- Drives a 60 A, 14 V alternator from an engine's crankshaft by an SPZ belt.
- Datum: the engine's mounting flange; distances run out along the shaft.
- Shaft: 25 mm, with an 8 x 7 key; a coupling takes it from 58 mm on.
- Belt plane at 30 mm. The alternator's pulley has a 67 mm pitch diameter and should turn at about 4,000 rpm with the engine at 3,000.
- A bracket ring with a 110 mm bore surrounds the shaft from 0 to 9 mm, and the engine's pilot fills that bore up to 3 mm; a plate crosses at 46 mm. Between them, spacers leave a radius of 73 mm free.
- It must not creep along the shaft.
- Dust, heat and engine vibration.
- One a machine, 200 a year.

The speed ratio sets the size: 67 × 4,000 / 3,000 = 89 mm, so I take a 90 mm pitch diameter and 94 mm outside. The groove is 9.7 mm wide at the rim and 11 mm deep, at 38°, the SPZ angle for this diameter.

At 200 a year I turn it from C45 bar, broach the keyway and blacken it. The alternator takes about 1.4 kW, or 4.5 N m, which is light work for the key.

The 16 mm rim sits at the outer end of a 34 mm long pulley, and the 46 mm hub points to the engine. This puts the groove at 30 mm, beyond the bracket ring, and leaves 8 mm between rim and plate and 1 mm between hub and pilot. An M6 set screw in the hub stops creep. It lies 13 mm from the flange, so the 9 mm ring does not cover it.

The model, in CadQuery:

```python
"""Pulley. z = 0 is the hub's inner end, 4 mm out from the engine's flange; z runs out along the shaft."""

import math
import cadquery as cq

ENGINE_SHAFT = 25
PULLEY_D = 94
PULLEY_AT = 4
PULLEY_L = 34
PULLEY_RIM = 16
PULLEY_HUB = 46
GROOVE_DEPTH = 11
GROOVE_ANGLE = 38
BELT_AT = PULLEY_AT + PULLEY_L - PULLEY_RIM / 2
BELT_W = 9.7
CRANK_KEY = (8, 7)

HUB_KEYWAY = 3.3  # depth in a hub, DIN 6885


def v_groove(d, middle):
    """The corners of an SPZ groove in a pulley of that outer diameter."""
    root = BELT_W / 2 - GROOVE_DEPTH * math.tan(math.radians(GROOVE_ANGLE / 2))
    return [(d / 2, middle - BELT_W / 2), (d / 2 - GROOVE_DEPTH, middle - root), (d / 2 - GROOVE_DEPTH, middle + root), (d / 2, middle + BELT_W / 2)]


PULLEY_SCREW_Z = 9

inner, step = ENGINE_SHAFT / 2, PULLEY_L - PULLEY_RIM
profile = [
    (inner, 0),
    (PULLEY_HUB / 2, 0),
    (PULLEY_HUB / 2, step),
    (PULLEY_D / 2, step),
    *v_groove(PULLEY_D, BELT_AT - PULLEY_AT),
    (PULLEY_D / 2, PULLEY_L),
    (inner, PULLEY_L),
]
keyway = cq.Workplane("XY").box(inner + HUB_KEYWAY, CRANK_KEY[0], PULLEY_L, centered=(False, True, False))
screw = cq.Workplane("XZ", origin=(0, 0, PULLEY_SCREW_Z)).circle(6 / 2).extrude(-PULLEY_HUB)  # M6 set screw

pulley = (
    cq.Workplane("XZ")
    .polyline(profile)
    .close()
    .revolve(360, (0, 0, 0), (0, 1, 0))
    .cut(keyway)
    .cut(screw)
)

result = pulley
```
